Background: a hanging frame slides up and down on rails screwed to four uprights. Each left and right pair must be tied near the top so that its rails stay parallel.

- The uprights are 80 mm wide along the line, with corners rounded to 10 mm, and their inner faces stand 1,410 mm apart.
- A load of 35 kg on the frame's outer tine, 775 mm off centre, is held by guide blocks 335 mm apart: 0.8 kN, or 0.4 kN in each tie, pulling or pushing.
- On the front tie an energy chain's end bracket sits against the rear face, which must lie 25 mm behind the uprights' middle. Two M4 screws hold it, 455 and 489 mm right of the tie's middle, at mid-height.
- Two ties in each machine, 20 a year; both may be alike.

Strength doesn't settle this part: 0.4 kN on about 800 mm² of steel is 0.5 N/mm². What counts is a stiff corner with each upright and a flat face in the right place for the chain.

A 50 x 60 x 4 mm S235 tube gives both. Its 50 mm side lies along the line, so the rear face comes 25 mm behind the uprights' middle without packing. It also leaves 15 mm of the upright on each side, of which 5 mm is flat before the corner rounds off: room for a 4 mm fillet weld. The 60 mm height lets the welded corners resist the uprights leaning.

The tube is sawn square to 1,410 mm. The 4 mm wall takes the M4 threads directly, with more than five turns. Both bars get the two holes, so there is only one part to make, though only the front one uses them.

The model, in CadQuery:

```python
"""Top bar."""

import cadquery as cq

SIDES = (-1, 1)
BIG_LINK_WIDE = 68
FRAME_X = -190
FRAME_HALF = 730
SILL_WIDE = 50
FRAME_INNER = 2 * FRAME_HALF - SILL_WIDE
TOP_BAR_WIDE, TOP_BAR_HIGH, TOP_BAR_WALL = 50, 60, 4
LIFT_CHAIN_X = 282


def box_tube(length, wide, high, wall):
    """Cold-formed rectangular tube along X."""
    outer = cq.Workplane().box(length, wide, high).edges("|X").fillet(2 * wall)
    bore = cq.Workplane().box(length, wide - 2 * wall, high - 2 * wall).edges("|X").fillet(wall)
    return outer.cut(bore)


def drill(d, points, plane, depth):
    """Holes that start at the points and run along the plane's normal."""
    return cq.Workplane(plane).pushPoints(points).circle(d / 2).extrude(depth)


bar = box_tube(FRAME_INNER, TOP_BAR_WIDE, TOP_BAR_HIGH, TOP_BAR_WALL)
bar = bar.cut(
    drill(
        4,
        [(LIFT_CHAIN_X - FRAME_X + s * BIG_LINK_WIDE / 4, 0) for s in SIDES],
        cq.Plane.named("XZ", origin=(0, TOP_BAR_WIDE / 2, 0)),
        TOP_BAR_WALL,
    )
)

result = bar
```
